- Sits at the tip of an unmanned aircraft's nose probe. It enters a mesh of the recovery net and keeps the nose from slipping out again.
- Datum: centre of the probe's front face, x forward along its axis.
- The probe is a 15.9 mm round tube with an M8 thread on its axis. A 2 mm dowel stands 5 mm out of the face, 5.9 mm to one side.
- An air-pressure tip with an 8 mm shank screws into the probe through this part. Its 12 mm shoulder leaves 16 mm between itself and the probe's face.
- The part must stay level when the tip is tightened.
- The net pulls aft with 2,200 N, at the hub, up to 7 mm off the axis.
- Outdoors, in rain; 40 pieces a year.

An arrowhead does this job: it slides into a mesh, and its swept arms hold the cords behind them. It is flat, so I cut it by laser from 12.7 mm plate and drill only the hub.

The arms reach 172 mm between the centres of their tips and sweep back 52 mm. Each tip ends in a rounded pad, 24 × 11 mm, which is kinder to cords than a cut corner. The arm's front edge runs straight from the hub's front corner onto the pad's front round, and touches it 41 mm behind the probe's face and 89 mm from the axis. An edge that ended on the pad's centre line, 44 mm behind the probe's face, would leave the pad's front 1.3 mm ahead of the point where the two meet, and a cord that slides outward could lodge there instead of passing the tip.

The hub is 16 mm long, as the tip's shoulder asks. Its 8.1 mm bore leaves 2.3 mm of metal above and below. A 2.1 mm hole beside it takes the dowel, which keeps the arms level.

Near the hub an arm is about 10.3 mm wide. Half the net's pull on one tip would give 1,100 × 74 / 224 = 360 MPa there. With half the pull on each tip the hub is worse off: beside the bore only 2 × 2.3 mm of plate is left, 16 mm deep, and with the probe's face bearing about 6 mm off the axis it sees 1,100 × 80 / 196 = 450 MPa. Both are beyond 6061 and within 7075-T6, which yields near 500 MPa, so I use the latter. The full pull on a single tip would bend the arm.

The part in build123d (millimetres):

```python
"""Probe arms. z = 0 is the plate's underside, 6.35 mm below the probe's axis."""

from functools import cache
from build123d import *

ARMS_T = 12.7
ARMS_SPAN = 172
ARMS_SWEEP = 57
ARMS_HUB = 16
CUT = Mode.SUBTRACT


def rod(start, end, d):
    way = Vector(end) - Vector(start)
    return Solid.make_cylinder(d / 2, way.length, Plane(start, z_dir=way))


def plan(rows):
    return [*rows, *((x, -y) for x, y in rows[::-1])]


PROBE_KEY = (5.9, 2, 10)
ARMS_BORE = 8.1


@cache
def make_probe_arms():
    end, half, (off, d, long) = ARMS_HUB / 2 - ARMS_SWEEP, ARMS_SPAN / 2, PROBE_KEY
    with BuildPart() as arms:
        with BuildSketch():
            Polygon(*plan([(ARMS_HUB, 7), (end + 8, half + 3.1), (end - 5, half), (end - 3, half - 8), (0, 12), (0, 8)]), align=None)
            with Locations([(end - 3, way * half) for way in (1, -1)]):
                SlotOverall(24, 11)  # the arm's front edge runs onto its round, so that no cord lodges there
        extrude(amount=ARMS_T, dir=(0, 0, 1))
        add(rod((-1, 0, ARMS_T / 2), (ARMS_HUB + 1, 0, ARMS_T / 2), ARMS_BORE), mode=CUT)
        add(rod((0, off, ARMS_T / 2), (long / 2 + 0.5, off, ARMS_T / 2), d + 0.1), mode=CUT)  # a dowel keeps the arms level
    return arms.part


result = make_probe_arms()
```
